- Fixes the lower edge of a drone's thin plastic nose or tail shell to a bulkhead. The shell must come off again for service.
- Datum: the corner where the bulkhead's outer face meets the inside of the shell's belly.
- The shell is 1.3 mm thick and rises at 20° away from the bulkhead. An M3 x 8 screw comes up through it from outside, square to its surface, 11 mm along the slope.
- The bulkhead is 3 mm thick, with two 3.2 mm holes 12 mm above the datum and 8 mm either side of the middle. They are reached from the cargo bay behind it.
- Allow 15 N on one tab in a hard landing.
- Damp air and some rain.
- 160 a year.

At 15 N a printed PA12 wedge is strong enough, and 160 a year doesn't call for a mould.

The back is flat on the bulkhead and the underside slopes at 20°, so the thin shell lies on a full face and isn't pulled out of shape by its screw. The wedge is 24 mm wide, 16.5 mm high and 18 mm deep.

The two joints differ in use. The tab stays on the bulkhead, so 2.9 mm tapping screws go straight into two 2.3 mm pilot holes; 9.5 mm screws get 6.5 mm of hold beyond the bulkhead. The shell comes off for service, so its screw goes into a brass M3 insert 6 mm long. Its 4 mm hole is square to the slope and 8 mm deep, which leaves room for the screw's tip.

The upper outer corner is cut back, where nothing is fixed.

The model, in CadQuery:

```python
"""Belly tab. Screwed to a bay former; a screw from below, through the nose or tail, goes into its insert."""

import math
import cadquery as cq

PILOT = 2.3
INSERT_D = 4
INSERT_L = 6
SLOPE = 20
RISE = math.tan(math.radians(SLOPE))
TAB_L = 18
TAB_H = 16.5
TAB_HOLE = 12
BELLY_TAB_SCREW = 8
BELLY_SCREW_AT = 11

COS, SIN = math.cos(math.radians(SLOPE)), math.sin(math.radians(SLOPE))
BELLY_SCREW = cq.Plane(
    origin=(BELLY_SCREW_AT * COS, 0, BELLY_SCREW_AT * SIN),
    xDir=(COS, 0, SIN),
    normal=(SIN, 0, -COS),
)  # on a belly tab's sloping face, z outward

result = (
    cq.Workplane("XZ")
    .polyline([(0, 0), (TAB_L, TAB_L * RISE), (TAB_L - 6, TAB_H), (0, TAB_H)])
    .close()
    .extrude(BELLY_TAB_SCREW + 4, both=True)
    .copyWorkplane(cq.Workplane("YZ"))
    .pushPoints([(s * BELLY_TAB_SCREW, TAB_HOLE) for s in (1, -1)])
    .circle(PILOT / 2)
    .cutBlind(TAB_L)
    .copyWorkplane(cq.Workplane(BELLY_SCREW))
    .circle(INSERT_D / 2)
    .cutBlind(-(INSERT_L + 2))
)
```
